In a paper pile lift, each side of the table hangs on two roller chains, one behind the other. The rear chain ends in an M8 bolt, and this part joins that bolt to the table's side carrier.

- The carrier is an upright S355 plate, 8 mm thick. Its rear edge is free over a height of 37 mm. Measure from that edge and from the carrier's inner face.
- The chain's line is vertical, 12.5 mm behind the edge and 0.5 mm inboard of the inner face.
- Turning the bolt must set the chain's length by 6 mm either way.
- Worst pull: 2.3 kN upward, as the load's centre lies behind the chains and the table's guide rollers may take none of the tilt.
- Left-hand and right-hand sides both occur; one part for both is wanted.
- The joint is permanent. Dry hall, paper dust.
- 480 a year.

I cut the lug from 15 mm S355 plate by laser and weld it to the carrier, which is of the same steel. Seen from above it is an L. A tongue 10 mm thick laps the carrier's inner face for 18 mm, and a block 26 × 18 mm fills the space behind the edge. The step locates the lug for welding, except in height: there its top is set flush with the upper end of the free edge, which leaves 37 − 15 = 22 mm under it for the bolt's tail.

The M8 thread runs through the full 15 mm, nearly two diameters, so the bolt itself adjusts the chain. The hole sits on the chain's line, almost in the plane of the carrier's inner face, so the pull hardly twists the plate.

If the tongue's section alone took the bending, 2,300 N × 12.5 mm on 10 × 15² / 6 = 375 mm³ would give 77 MPa.

Top and bottom are alike, so the lug is simply turned over for the other hand.

The model, in CadQuery:

```python
"""Chain lug. It laps the carrier's rear edge, and takes the chain bolt in the chain's plane. It is turned over for the other side.

x runs backward from the lift shaft, y outward from the table's middle, z upward from the lug's mid-height.
The carrier's rear edge is at x = 178, its inner face at y = 321.
"""

import math
import cadquery as cq

CHAIN_PITCH = 12.7
LIFT_TEETH = 15
REAR_IDLER_X = 160
STRAND_Y = 320.5
TABLE_Y = 321
CARRIER_T = 8
CHAIN_LUG_X, CHAIN_LUG_Y, CHAIN_LUG_Z = (160, 178, 204), 311, (617, 632)  # its tail, the carrier's edge and its end; its inner edge


def pitch_radius(teeth):
    return CHAIN_PITCH / 2 / math.sin(math.pi / teeth)


def rear_lug():
    """Where the rear chain's connecting link is pinned to the chain bolt."""
    return REAR_IDLER_X + pitch_radius(LIFT_TEETH), STRAND_Y


(tail, edge, end), half = CHAIN_LUG_X, (CHAIN_LUG_Z[1] - CHAIN_LUG_Z[0]) / 2
lug = (
    cq.Workplane("XY")
    .polyline([(tail, CHAIN_LUG_Y), (end, CHAIN_LUG_Y), (end, TABLE_Y + CARRIER_T), (edge, TABLE_Y + CARRIER_T), (edge, TABLE_Y), (tail, TABLE_Y)])
    .close()
    .extrude(half, both=True)
    .edges("|Z and >X")
    .fillet(3)
)
lug = lug.cut(cq.Workplane("XY").moveTo(*rear_lug()).circle(8 / 2).extrude(2 * half, both=True))

result = lug
```
